Twenty-four capped sample tubes stand in an aluminium block 92 mm square that is shaken hard at down to -50 °C, and a lift-off cover must press a 3 mm soft pad, fixed under it, on all the caps, which reach 42 mm from the centre. From the block's top face, the caps stand 2.2 mm high and a central boss, 17 mm across, on which the cover lands, stands 4.2 mm high. A hand nut presses on the cover with up to 1,100 N through a disc spring 28 mm across, which is kept in place by a bush of 14 mm diameter set in the cover's middle; the cover must stay square to the block while the nut turns, it is wiped with ethanol, and 300 are needed a year.

The cover is handled cold and wet at every run, so I make it of stainless 304 sheet, cut by laser and folded. It is 1.5 mm thick, to stay light in the shaking.

The plate is 96 mm square. Landing on the boss leaves 2 mm between cover and caps, so the 3 mm pad is squeezed by 1 mm however hard the nut is turned.

Eight tabs, two on each side, reach 23.5 mm below the plate and so 19 mm down the block. Their inner faces are 93 mm apart, 0.5 mm clear of the block all round. They centre the cover and stop it from turning with the nut. Each is 15 mm wide and stands in a notch 18 mm wide, which gives the bend 1.5 mm of relief at both ends. The notches are 4 mm deep and stay outside the caps.

The 14 mm hole takes the bush. The spring's edge bears 5.5 mm outside the boss, so the sheet bends there; that needs a test at full clamping force.

The model, in FreeCAD:

```python
"""Clamp cover. z = 0 is the plate's underside, 4.2 mm above the block's top face; the tabs point down."""

import math

import FreeCAD as App
import Part
from FreeCAD import Vector

COVER, COVER_R, COVER_T, TAB_W, TAB_L, TAB_AT, TAB_RELIEF = 96, 4, 1.5, 15, 25, 31, (1.5, 4)
KEEPER_D = 14


def strip(t, y):
    """Section of bent sheet: down the tab's outer face and in along the cover's top."""
    r = 2 * t
    low = COVER_T - TAB_L
    end = -TAB_RELIEF[1]
    bend = Vector(-r, y, COVER_T - r)
    out = Vector(1, 0, 0)
    up = Vector(0, 0, 1)
    mid = (out + up) * math.sqrt(0.5)
    ri = r - t
    edges = [
        Part.LineSegment(Vector(0, y, low), bend + out * r),
        Part.Arc(bend + out * r, bend + mid * r, bend + up * r),
        Part.LineSegment(bend + up * r, Vector(end, y, COVER_T)),
        Part.LineSegment(Vector(end, y, COVER_T), Vector(end, y, COVER_T - t)),
        Part.LineSegment(Vector(end, y, COVER_T - t), bend + up * ri),
        Part.Arc(bend + up * ri, bend + mid * ri, bend + out * ri),
        Part.LineSegment(bend + out * ri, Vector(-t, y, low)),
        Part.LineSegment(Vector(-t, y, low), Vector(0, y, low)),
    ]
    return Part.Face(Part.Wire([e.toShape() for e in edges]))


tab = strip(COVER_T, -TAB_W / 2).extrude(Vector(0, TAB_W, 0))
tab_corners = [
    e for e in tab.Edges
    if e.BoundBox.ZMax < COVER_T - TAB_L + 0.01 and e.BoundBox.YLength < 0.01
]
tab = tab.makeFillet(1.5, tab_corners)

# The square of the cover, notched where the tabs turn down
cover = Part.makeBox(COVER, COVER, COVER_T, Vector(-COVER / 2, -COVER / 2, 0))
cover = cover.makeFillet(COVER_R, [e for e in cover.Edges if e.BoundBox.ZLength > COVER_T / 2])

notch_l, notch_w = 2 * TAB_RELIEF[1], TAB_W + 2 * TAB_RELIEF[0]
notch = Part.makeBox(notch_l, notch_w, COVER_T + 2, Vector(-notch_l / 2, -notch_w / 2, -1))

notches = []
tabs = []
for i in range(4):
    turn = App.Placement(Vector(0, 0, 0), App.Rotation(Vector(0, 0, 1), 90 * i))
    for y in (-TAB_AT, TAB_AT):
        place = turn * App.Placement(Vector(COVER / 2, y, 0), App.Rotation())
        notches.append(notch.transformed(place.toMatrix()))
        tabs.append(tab.transformed(place.toMatrix()))

hole = Part.makeCylinder(KEEPER_D / 2, COVER_T + 2, Vector(0, 0, -1))
cover = cover.cut([hole] + notches)
cover = cover.multiFuse(tabs).removeSplitter()

result = cover
Part.show(result)
```
